In the base of a robot arm, a cable harness rises through a hollow reducer full of grease. A fixed lining must keep the two apart. Heights count upward from the face on which the reducer's fixed carrier sits.

- Below that face is a recess 150 mm across and 8 mm deep, with a 126 mm opening through its floor. The carrier, also bored 126 mm, closes it from above and keeps in what lies there.
- A sleeve and gear with a 94 mm bore turn round the lining between heights 15 and 166, at up to 770 rpm.
- A lip seal for a 90 mm shaft sits at heights 198 to 210 and turns with the arm at up to 128°/s.
- The harness is 39 mm thick and twists by 185° each way.
- Old grease must drain downward through the floor opening, past an M10×1 taper plug. The plug is reached through a window in the base's side.
- Yearly need: 300.

The seal fixes the outside at 90 mm, which leaves 2 mm all round inside the turning sleeve. A bore of 80 mm gives the twisting harness twice its own width and keeps a 5 mm wall.

I turn tube and flange in one piece from C45 hollow bar, so no joint can leak. The flange lies in the recess, where the carrier keeps it in without screws of its own. It is 7.9 mm thick: at the recess's full 8 mm, a flange slightly too thick would lift the carrier off its face. An O-ring groove in its rim, 1.55 mm deep, seals against the recess wall.

The O-ring alone cannot keep the tube from turning: pressed by about 1 N/mm round 471 mm, it holds some 3.5 N m at a friction of 0.1. The lip drags with about 1 N m, and cold grease of some 1 Pa·s, sheared by the sleeve in the 2 mm gap, with another 3.6 N m. So I ask the base's designer for a 4 mm pin, pressed into the recess floor at 69 mm radius and 288°, in line with the drain. It stands 3 mm up into a blind hole in the flange's underside, 4.5 mm wide and 4 mm deep. It also holds the drain at its window.

The tapped drain hole sits in the flange at 54 mm radius. There it opens to the grease above and stays inside the 126 mm opening below.

The tube is 226 mm long and ends 8 mm above the seal. Its outside is ground for the lip, but plain C45 has only about 200 HB, and a lip wants at least 45 HRC under it. So before grinding, the band between heights 195 and 210 is induction-hardened to at least that.

A 1.2 mm chamfer at the end would be too short to lead the seal on safely: it would narrow the tube to 87.6 mm, where a lip for 90 mm wants about 85 mm. So the end has a 20° taper, 6.5 mm long, with rounded edges, which narrows it to 85.3 mm and starts 1.5 mm above the seal.

CAD program (CadQuery, mm):

```python
"""J1 cable tube. z = 0 is the flange's underside, 8 below the face on which the carrier sits; the tube points up."""

import math
import cadquery as cq

PILOT_PLAY = 0.06  # off every spigot


def polar(r, degrees):
    return r * math.cos(math.radians(degrees)), r * math.sin(math.radians(degrees))


CORD_GROOVE = 1.55
CORD_WIDTH = 2.8
TUBE_RING_Z = 2.6
DRAIN_PLUG = (10, 1, 8)
COVER_ANGLES = (72, 180, 288)
J1_TUBE = (90, 80, 150, 226)  # outside, bore, flange, length; induction-hardened outside from z = 203 to 218, then ground, for the seal's lip
TUBE_LEAD = (6.5, 20, 1)  # the taper that leads the seal on: length, degrees, radius of its edges
TUBE_FLANGE = 8  # the depth of its recess
FLANGE_PLAY = 0.1  # off the flange's thickness, so that the carrier comes down on its own face
J1_DRAIN = polar(54, COVER_ANGLES[2])  # in the tube's flange, under the reducer; at 288 degrees, where the base's side has a window
J1_PIN_HOLE = (4.5, 4)  # diameter, depth; for a pin of 4 in the recess floor, which keeps the tube from turning

d, inside, flange, length = J1_TUBE
lead, angle, edge = TUBE_LEAD
r, bore, rim = d / 2, inside / 2, (flange - PILOT_PLAY) / 2
top = TUBE_FLANGE - FLANGE_PLAY
chamfer = 1.2

tube = (
    cq.Workplane("XZ")
    .polyline([
        (rim - chamfer, 0),
        (rim, chamfer),
        (rim, top - chamfer),
        (rim - chamfer, top),
        (r, top),
        (r, length - lead),
        (r - lead * math.tan(math.radians(angle)), length),
        (bore + chamfer, length),
        (bore, length - chamfer),
        (bore, chamfer),
        (bore + chamfer, 0),
    ])
    .close()
    .revolve(360, (0, 0, 0), (0, 1, 0))
)

# both edges of the lead
tube = (
    tube.edges("%CIRCLE")
    .filter(lambda e: e.Center().z > length - lead - 0.1 and e.radius() > bore + chamfer + 0.1)
    .fillet(edge)
)

ring_groove = (
    cq.Workplane("XY", origin=(0, 0, TUBE_RING_Z))
    .circle(rim + 1)
    .circle(rim - CORD_GROOVE)
    .extrude(CORD_WIDTH)
)

# threads stand at the major diameter
drain = cq.Workplane("XY").center(*J1_DRAIN).circle(DRAIN_PLUG[0] / 2).extrude(TUBE_FLANGE)

pin_r, pin_depth = J1_PIN_HOLE[0] / 2, J1_PIN_HOLE[1]
pin_hole = (
    cq.Workplane("XZ")
    .polyline([
        (0, -1),
        (pin_r, -1),
        (pin_r, pin_depth),
        (0, pin_depth + pin_r * math.tan(math.radians(31))),
    ])
    .close()
    .revolve(360, (0, 0, 0), (0, 1, 0))
    .translate((*polar(69, COVER_ANGLES[2]), 0))
)

result = tube.cut(ring_groove).cut(drain).cut(pin_hole)
```
